Inside a micro servo, three thin wires and a populated circuit board lie under the back of a small potentiometer, and solder tails must not touch that back. The back is a 7.8 mm disc with a flat 3.5 mm from its centre; on the opposite side three solder tags stand 2.5 mm from the centre, and two support posts press on it 0.7 mm toward the flat, each 1.8 mm wide and starting 2.95 mm to either side. The voltage is 6 V at most, nothing moves here, and 200,000 servos a year each need one.

At 6 V any sound film insulates, so thickness is a matter of handling: 0.1 mm polyester tape is stiff enough to place and sticks on by itself. A steel-rule die cuts it from the roll.

The strip is 4.6 × 5 mm. The 5 mm width leaves 0.45 mm to each post, so the posts bear on the potentiometer itself and not on a soft layer. Placed 0.6 mm toward the flat, the 4.6 mm length stays 0.8 mm clear of the tags, where soldering heat would lift it, and 0.6 mm inside the flat. Corners of 0.8 mm radius are slower to peel than sharp ones.

The model, in CadQuery:

```python
"""Insulating strip. The origin is the strip's own centre, 0.6 mm from the potentiometer's centre toward the flat, which lies on the +x side."""

import cadquery as cq

STRIP_L = 4.6
STRIP_W = 5.0
STRIP_R = 0.8
FILM = 0.1

# Covers the back of the potentiometer, above the board and its wires
strip = (
    cq.Workplane("XY")
    .rect(STRIP_L, STRIP_W)
    .extrude(FILM)
    .edges("|Z")
    .fillet(STRIP_R)
)

result = strip
```
